- Holds still the horn of a servo that rides in a drone's camera head, so that the head tilts instead. It also carries the head's right end.
- Origin: deck top, on the centreline below the tilt axis; x forward, y left, axis along y at z 45.5.
- Horn: 18 mm disc, inner face at y −52, with a 7.4 mm hub pointing inward; three 1.7 mm tapping screws, 6 mm long, on a 6.4 mm radius, entering through the 2 mm disc.
- The servo's nose ends at y −46.5.
- Deck: M2.5 screws from below at x ±7.5, y −58.3; 2.9 mm locating holes at x ±12.5, same y.
- A sensor bar fills y −53.5 inward from x 3 forward, below z 2.5. Cables run outside y −63.
- Loads: 0.2 N m of servo torque; 45 N fore and aft; 90 N sideways, as the head's other end floats along the axis.
- 150 a year.

Between servo nose and horn there are 5.5 mm, so the head of the upright is a 20 mm disc, 4 mm thick, with 1.5 mm of air to the servo. The 7.9 mm bore passes the horn's hub, and three 1.3 mm pilot holes take the tapping screws. At 0.2 N m each screw carries 0.2 / 0.0064 / 3 = 10 N.

Below the disc the post is 12 × 4 mm, then thickens as it slants outward to the foot. The thin section ends 11 mm below the axis:

- fore and aft: (45 × 11 + 200) / 96 = 7 MPa;
- sideways: 90 × 11 / 32 = 31 MPa, against about 48 MPa for sintered PA12.

The sideways hit therefore governs. The piece is built on its side so that the layers run up the post; standing up, this load would pull them apart.

Two 2.8 mm pegs under the foot set the axis, and heat-set inserts take the deck screws.

The part in FreeCAD (millimetres):

```python
"""Right upright. Here x runs from the middle of the drone and z from the middle of the deck's thickness: the brief's origin lies at x 144, z 1.5, and the tilt axis at z 47."""

import math
import FreeCAD as App
import Part
from FreeCAD import Vector

DECK_T = 3
TOP = DECK_T / 2
M25_CLEAR = 2.9
TILT_X, TILT_Z = 144, 47
POST_IN = 54.3
POST_OUT = 62.3
POST_W = 12
FOOT_L = 23
TOE_L = 30
FOOT_SCREWS = [(TILT_X + dx, side * (POST_IN + POST_OUT) / 2) for side in (1, -1) for dx in (-7.5, 7.5)]
FOOT_PEGS = [(TILT_X + dx, side * (POST_IN + POST_OUT) / 2) for side in (1, -1) for dx in (-12.5, 12.5)]  # they set both ends of the tilt axis in line
PEG_D, PEG_L = M25_CLEAR - 0.1, 2.5
HEAD_IN = -48
HEAD_OUT = -52
HEAD_D = 20
HORN_PCR = 6.4


def polar(r, angle):
    return r * math.cos(math.radians(angle)), r * math.sin(math.radians(angle))


def rod(a, b, d):
    """A round boss or hole from a to b."""
    axis = Vector(*b) - Vector(*a)
    return Part.makeCylinder(d / 2, axis.Length, Vector(*a), axis)


def taper(a, b, d_a, d_b):
    """A cone or a lead-in from a to b."""
    axis = Vector(*b) - Vector(*a)
    return Part.makeCone(d_a / 2, d_b / 2, axis.Length, Vector(*a), axis)


def prism(points, direction):
    """A closed outline through the points, extruded along direction."""
    return Part.Face(Part.makePolygon(points + points[:1])).extrude(direction)


HORN_SCREWS = [(TILT_X + dx, TILT_Z + dz) for dx, dz in (polar(HORN_PCR, a) for a in (90, 210, 330))]


def foot(side):
    """The flared foot of an upright, with its two pegs."""
    y0 = POST_OUT if side > 0 else -POST_IN
    shoe = prism([Vector(TILT_X + dx, y0, z) for dx, z in (
        (-TOE_L / 2, TOP), (TOE_L / 2, TOP), (TOE_L / 2, TOP + 2), (FOOT_L / 2, 8), (POST_W / 2 - 1, 17), (1 - POST_W / 2, 17), (-FOOT_L / 2, 8), (-TOE_L / 2, TOP + 2))],
        Vector(0, POST_IN - POST_OUT, 0))
    pegs = [rod((x, y, TOP), (x, y, TOP - PEG_L), PEG_D) for x, y in (FOOT_PEGS[:2] if side > 0 else FOOT_PEGS[2:])]
    shoe = shoe.multiFuse(pegs).removeSplitter()
    tips = [e for e in shoe.Edges if e.CenterOfMass.z < TOP - PEG_L + 0.1]
    return shoe.makeChamfer(0.4, tips)


shoe = foot(-1)

post = prism([Vector(TILT_X - POST_W / 2, y, z) for y, z in (
    (0.3 - POST_OUT, TOP), (-POST_IN - 0.3, TOP), (-POST_IN - 0.3, 13), (HEAD_IN, 29), (HEAD_IN, TILT_Z), (HEAD_OUT, TILT_Z), (HEAD_OUT, 36), (0.3 - POST_OUT, 18))],
    Vector(POST_W, 0, 0))
# the three bends of the post: edges along x, between z 10 and z 30
bends = [e for e in post.Edges if abs(e.CenterOfMass.x - TILT_X) < 0.01 and 10 < e.CenterOfMass.z < 30]
post = post.makeFillet(10, bends)

head = rod((TILT_X, HEAD_IN, TILT_Z), (TILT_X, HEAD_OUT, TILT_Z), HEAD_D)
upright = post.fuse(head).removeSplitter()
upright = upright.fuse(shoe).removeSplitter()

upright = upright.cut(rod((TILT_X, HEAD_IN, TILT_Z), (TILT_X, HEAD_OUT, TILT_Z), 7.9))
upright = upright.cut(taper((TILT_X, HEAD_OUT + 0.4, TILT_Z), (TILT_X, HEAD_OUT, TILT_Z), 7.9, 8.7))
for x, z in HORN_SCREWS:
    upright = upright.cut(rod((x, HEAD_IN, z), (x, HEAD_OUT, z), 1.3))
for x, y in FOOT_SCREWS[2:]:
    upright = upright.cut(rod((x, y, TOP), (x, y, TOP + 6.2), 3.5))

result = upright
Part.show(result)
```
